- The plate carries a drone's propeller motor at the rear of its frame.
- Datum: the shaft's axis, in the plate's own plane, which is square to the shaft.
- Motor: base 25 mm across; four M3 screws on the diagonals, two opposite ones at 8 mm radius and two at 9.5 mm; 7 mm clear in the middle.
- Side walls: 1.5 mm thick, inner faces 52 mm apart. They can take 10 mm tabs centred 8 and 22 mm below the shaft. Walls and deck are glued to the plate.
- Deck: 1.5 mm thick, meets the plate 9.8 mm below the shaft, 8° off square, with 10 mm tabs at 17 mm each side.
- Cooling air must pass below the deck.
- Loads: about 5 N of thrust, 0.07 N m, and vibration up to 20,000 rpm.
- Yearly need: 150.

Stiffness governs here, not strength: 20,000 rpm shakes the plate at 333 Hz, and 5 N of thrust is little. I choose 3 mm aluminium, laser-cut and tumbled. It is several times as stiff as laminate of the same thickness. The first resonance is still to be tested.

Two tabs a side are glued into the walls' slots, which have 0.2 mm of play, so the plate is held from near the shaft's height down to 27 mm below it. Small round reliefs at the tab roots let the edges seat flat against the walls.

The deck passes through two slots 2.15 mm high, which leaves room for its 8° slant. Below them the plate is cut away between two 4 mm legs. That leaves a 44 mm gap for cooling air, while the legs still carry the lower tabs. The screw holes are 3.2 mm.

CAD program (FreeCAD, mm):

```python
"""Bulkhead. Square to the shaft, which passes through its origin. It is aluminium, and the walls hold it up to the shaft's height, to bring the motor's first mode above its top speed, which is still to be tested."""

import math
import FreeCAD as App
import Part
from FreeCAD import Vector

BAY = 52  # between the side walls
PLATE, BULKHEAD_T = 1.5, 3
TAB_PLAY, RELIEF, TENON = 0.2, 1.6, 10  # of the tabs and slots
DECK_Z = 50
BULKHEAD = 242.5
BULKHEAD_SHOULDER, BULKHEAD_TENONS, BULKHEAD_FOOT = 0, (-8, -22), -30  # heights over the shaft
DECK_TENON_X = 17
M3_CLEAR = 3.2
PROP_STATION = 277
THRUST_Z, THRUST_ANGLE = 65, 8  # the shaft dips forward, toward the centre of mass
MOTOR_D = 28
MOTOR_HOLES = [(8, 0), (-8, 0), (0, 9.5), (0, -9.5)]  # M3 on the usual 16 x 19 cross


def at(x, station, z):
    return Vector(x, -station, z)


def on_shaft(station):
    """A frame on the propeller's axis, with z aft and y up."""
    prop = App.Placement(at(0, PROP_STATION, THRUST_Z), App.Rotation(Vector(1, 0, 0), 90 - THRUST_ANGLE))
    return prop * App.Placement(Vector(0, 0, station - PROP_STATION), App.Rotation())


def tenon(plate, x, y, turn, reach=PLATE):
    """A tab that stands out of an edge, with room for the cutter at its roots."""
    frame = App.Placement(Vector(x, y, 0), App.Rotation(Vector(0, 0, 1), turn)).toMatrix()
    for root in (-1, 1):
        relief = Part.makeCylinder(RELIEF / 2, BULKHEAD_T, Vector(0, root * (TENON + RELIEF) / 2, 0))
        plate = plate.cut(relief.transformed(frame))
    tab = Part.makeBox(reach, TENON, BULKHEAD_T, Vector(0, -TENON / 2, 0))
    return plate.fuse(tab.transformed(frame))


def mortise(x, y, thickness=PLATE):
    """A round-ended slot that takes a tab."""
    half, r = (TENON - 0.4) / 2, (thickness + TAB_PLAY) / 2
    a, b = Vector(x - half, y + r, 0), Vector(x + half, y + r, 0)
    c, d = Vector(x + half, y - r, 0), Vector(x - half, y - r, 0)
    wire = Part.Wire([
        Part.LineSegment(a, b).toShape(),
        Part.Arc(b, Vector(x + half + r, y, 0), c).toShape(),
        Part.LineSegment(c, d).toShape(),
        Part.Arc(d, Vector(x - half - r, y, 0), a).toShape(),
    ])
    return Part.Face(wire).extrude(Vector(0, 0, BULKHEAD_T))


def both_sides(points):
    """An outline that is symmetric about y, from its right half."""
    return points + [(-x, y) for x, y in points[::-1]]


def under_shaft(z):
    """Where the bulkhead's front face passes a height: how far over the shaft, and at which station."""
    centre, angle = on_shaft(BULKHEAD).Base, math.radians(THRUST_ANGLE)
    over = (z - centre.z) / math.cos(angle)
    return over, -centre.y - over * math.sin(angle)


def motor_holes():
    turn = App.Rotation(Vector(0, 0, 1), 45)
    return [turn.multVec(Vector(x, y, 0)) for x, y in MOTOR_HOLES]


radius, deck = MOTOR_D / 2, under_shaft(DECK_Z + PLATE / 2)[0] - BULKHEAD_T / 2 * math.tan(math.radians(THRUST_ANGLE))

leg = [(BAY / 2, BULKHEAD_FOOT), (BAY / 2 - 4, BULKHEAD_FOOT), (BAY / 2 - 4, deck - 4)]  # the cooling air passes between its legs
outline = [Vector(x, y, 0) for x, y in both_sides([(radius - 4, radius - 2), (BAY / 2, BULKHEAD_SHOULDER), *leg])]
bulkhead = Part.Face(Part.makePolygon(outline + outline[:1])).extrude(Vector(0, 0, BULKHEAD_T))
bulkhead = bulkhead.makeFillet(1.5, [e for e in bulkhead.Edges if e.BoundBox.ZLength > BULKHEAD_T / 2])

for side, turn in ((1, 0), (-1, 180)):
    for over in BULKHEAD_TENONS:
        bulkhead = tenon(bulkhead, side * BAY / 2, over, turn)
    bulkhead = bulkhead.cut(mortise(side * DECK_TENON_X, deck, PLATE + 0.45))  # the deck passes it aslant

bulkhead = bulkhead.cut(Part.makeCylinder(3.5, BULKHEAD_T))
for hole in motor_holes():
    bulkhead = bulkhead.cut(Part.makeCylinder(M3_CLEAR / 2, BULKHEAD_T, hole))

result = bulkhead.removeSplitter()
Part.show(result)
```
